- Holds one end bearing of a belt-driven cross shaft in a robot's forearm. The same piece must serve both ends: 600 a year.
- Datum: the outer face of the forearm's wall, on the shaft's axis.
- Wall: aluminium, 8 mm thick, 28 mm bore, three M4 threads on a 36 mm circle.
- Bearing: 12 × 24 × 6 mm. At one end it lies 0 to 6 mm inside the face and is located endways. At the other it lies 1.5 to 7.5 mm inside, must slide, and has a wave washer of 19 × 23.6 mm behind it.
- The shaft passes outward at 11.9 mm. It enters sideways through the 28 mm bores with its bearings already on.
- Outside the sliding end, a 36 mm pulley turns 10 mm from the face. Outside the located end, a belt passes 15 mm from the face and a 33 mm pulley turns 27.5 mm from it.
- Room on the face: 23 mm from the axis. There the forearm's rim stands at the sliding end, and at the located end a motor plate can slide that near.
- Radial load: about 190 N at peak, plus belt pretension.

The 24 mm bearings have to pass through 28 mm bores, so each seat is a separate cup that fills the ring left between them.

The cup is 27.96 mm outside and 24.02 inside, which leaves a 2 mm wall. The forearm's bore backs that wall, so the belt load passes straight through it. Bore, pilot and flange face are turned in one chucking, which keeps the bearing true to the forearm. 6061 turns easily and expands with the aluminium wall.

One depth suits both ends. The cup is 8 mm deep and covers the sliding bearing, which ends at 7.5. The floor is level with the wall's outer face, so the located bearing rests on it directly. At the other end the same floor backs the wave washer. Its 19 mm hole clears the shaft and leaves a 2.5 mm ledge.

The flange is 44 mm across and 4 thick, which leaves 1 mm to the rim and to the motor plate. With low screw heads it stays clear of the pulley.

CAD program (build123d, mm):

```python
"""Bearing seat."""

import math
from dataclasses import dataclass
from functools import cache
from build123d import *

PILOT_PLAY = 0.04
PITCH = {3: 0.5, 4: 0.7, 5: 0.8, 6: 1, 8: 1.25, 10: 1.5, 12: 1.75, 16: 2}
CLEARANCE = {3: 3.4, 4: 4.5, 5: 5.5, 6: 6.6, 8: 9, 10: 11, 16: 18}
COUNTERBORE = {3: 6, 4: 8, 5: 10, 6: 11, 8: 15, 10: 18, 16: 32}
DRILL_POINT = 140
CENTRE = (0, 0)


def tan(degrees):
    return math.tan(math.radians(degrees))


def polar(r, angle, centre=CENTRE):
    return centre[0] + r * math.cos(math.radians(angle)), centre[1] + r * math.sin(math.radians(angle))


def bolt_ring(d, count, first=0, centre=CENTRE):
    return [polar(d / 2, first + 360 * k / count, centre) for k in range(count)]


def spot(axis, level, u=0, v=0):
    """The point at a level along an axis; u and v run along the other two axes in the order x, y, z."""
    return Vector({"X": (level, u, v), "Y": (u, level, v), "Z": (u, v, level)}[axis[-1]])


def sense(way):
    return 1 if way[0] == "+" else -1


def rounded(*corners):
    """An outline from its corners (u, v, radius), anticlockwise. An outline is a list of circles (u, v, r) that a thread is wrapped round; r < 0 is hollow."""
    circles = []
    for k, (u, v, r) in enumerate(corners):
        here = Vector(u, v)
        back, on = ((Vector(*c[:2]) - here).normalized() for c in (corners[k - 1], corners[(k + 1) % len(corners)]))
        centre = here + (back + on).normalized() * (r / math.sin(math.acos(back.dot(on)) / 2))
        circles.append((centre.X, centre.Y, math.copysign(r, on.cross(back).Z)))
    return circles


def wrap(outline):
    if len(outline) == 1:
        return Wire.make_circle(outline[0][2], Plane(outline[0][:2]))
    pairs = list(zip(outline, outline[1:] + outline[:1]))
    out = [math.degrees(math.atan2(b[1] - a[1], b[0] - a[0]) - math.asin((b[2] - a[2]) / math.dist(a[:2], b[:2]))) - 90 for a, b in pairs]
    edges = []
    for k, (a, b) in enumerate(pairs):
        if a[2]:
            sweep = (out[k] - out[k - 1]) % 360 - 360 * (a[2] < 0)
            edges.append(Edge.make_three_point_arc(*(polar(a[2], out[k - 1] + sweep * t, a) for t in (0, 0.5, 1))))
        edges.append(Edge.make_line(polar(a[2], out[k], a), polar(b[2], out[k], b)))
    return Wire(edges)


def turned(axis, profile, centre=CENTRE):
    """A solid of revolution from its corners (r, level) or (r, level, corner radius)."""
    half = Plane(spot(axis, 0, *centre), spot(axis, 0, 1, 0), spot(axis, 0, 1, 0).cross(spot(axis, 1)))
    return Solid.revolve(half * Face(wrap(rounded(*((*p, 0)[:3] for p in profile)))), 360, Axis(spot(axis, 0, *centre), spot(axis, 1)))


def half_section(*steps):
    """A turned profile, anticlockwise, from corners (d, z) or (d, z, chamfer)."""
    points = []
    for k, (d, z, *chamfer_size) in enumerate(steps):
        here = Vector(d / 2, z)
        near = [Vector(s[0] / 2, s[1]) for s in (steps[k - 1], steps[(k + 1) % len(steps)])]
        points += [here + (n - here).normalized() * chamfer_size[0] for n in near] if chamfer_size else [here]
    return [(round(p.X, 4), round(p.Y, 4)) for p in points]


def lathed(profile):
    return Plane.XZ * Face(Wire.make_polygon(profile))


@dataclass
class Holes:
    """Like holes from one level. kind: drill, ream or tap (d and depth are the thread's). sink: a counterbore's diameter and depth."""
    name: str
    way: str
    level: float
    spots: list
    d: float
    depth: float
    kind: str = "drill"
    through: bool = False
    sink: tuple = None
    above: float = 0
    fine: float = 0

    @property
    def pitch(self):
        return self.fine or PITCH[self.d]

    @property
    def drill(self):
        return {"drill": lambda: self.d, "ream": lambda: round(self.d - 0.2, 1) if self.d < 13 else round(self.d) - 0.5, "tap": lambda: round(self.d - self.pitch + 0.01, 1)}[self.kind]()

    @property
    def drilled(self):
        return self.depth + (0 if self.through else {"drill": lambda: 0, "ream": lambda: 1.5, "tap": lambda: 3 * self.pitch}[self.kind]())

    def cutters(self):
        r, core = self.d / 2, self.drill / 2
        if self.through:
            floor = [(0, -self.depth), (r, -self.depth)]
        else:
            floor = [(0, -self.drilled - core / tan(DRILL_POINT / 2)), (core, -self.drilled)] + [(core, -self.depth), (r, -self.depth)] * (core < r)
        mouth = [(r, -self.sink[1]), (self.sink[0] / 2, -self.sink[1]), (self.sink[0] / 2, self.above)] if self.sink else [(r, self.above)]
        one = turned(self.way, [(a, self.level + sense(self.way) * b) for a, b in [*floor, *mouth, (0, self.above)]])
        return [one.translate(spot(self.way, 0, *s)) for s in self.spots]


def passing(name, way, level, spots, size, depth, sunk=0, **more):
    return Holes(name, way, level, spots, CLEARANCE[size], depth, through=True, sink=(COUNTERBORE[size], sunk) if sunk else None, **more)


def machine(*features):
    for feature in features:
        add(feature.cutters(), mode=Mode.SUBTRACT)


BEARINGS = {"6813": (65, 85, 10), "6901": (12, 24, 6), "62200": (10, 30, 14), "6000": (10, 26, 8), "6201": (12, 32, 10), "RB6013": (60, 90, 13)}  # bore, outside, width
SEAT_D, SEAT_CUP_D, SEAT_FLANGE_T, SEAT_CIRCLE = 44, 28, 4, 36


def turned_piece(profile, *cuts, less=()):
    with BuildPart() as piece:
        revolve(lathed(profile), Axis.Z)
        machine(*cuts)
        for shape in less:
            add(shape, mode=Mode.SUBTRACT)
    return piece.part


SEAT_CUP_L = 8
SEAT_BORE = BEARINGS["6901"][1] + 0.02
BEARING_SEAT = half_section((SEAT_BORE, -SEAT_CUP_L, 0.3), (SEAT_CUP_D - PILOT_PLAY, -SEAT_CUP_L, 0.3), (SEAT_CUP_D - PILOT_PLAY, 0), (SEAT_D, 0), (SEAT_D, SEAT_FLANGE_T, 0.3), (19, SEAT_FLANGE_T, 0.3), (19, 0), (SEAT_BORE, 0))
SEAT_HOLES = passing("screws", "+Z", SEAT_FLANGE_T, bolt_ring(SEAT_CIRCLE, 3), 4, SEAT_FLANGE_T)


@cache
def make_bearing_seat():
    return turned_piece(BEARING_SEAT, SEAT_HOLES)


result = make_bearing_seat()
```
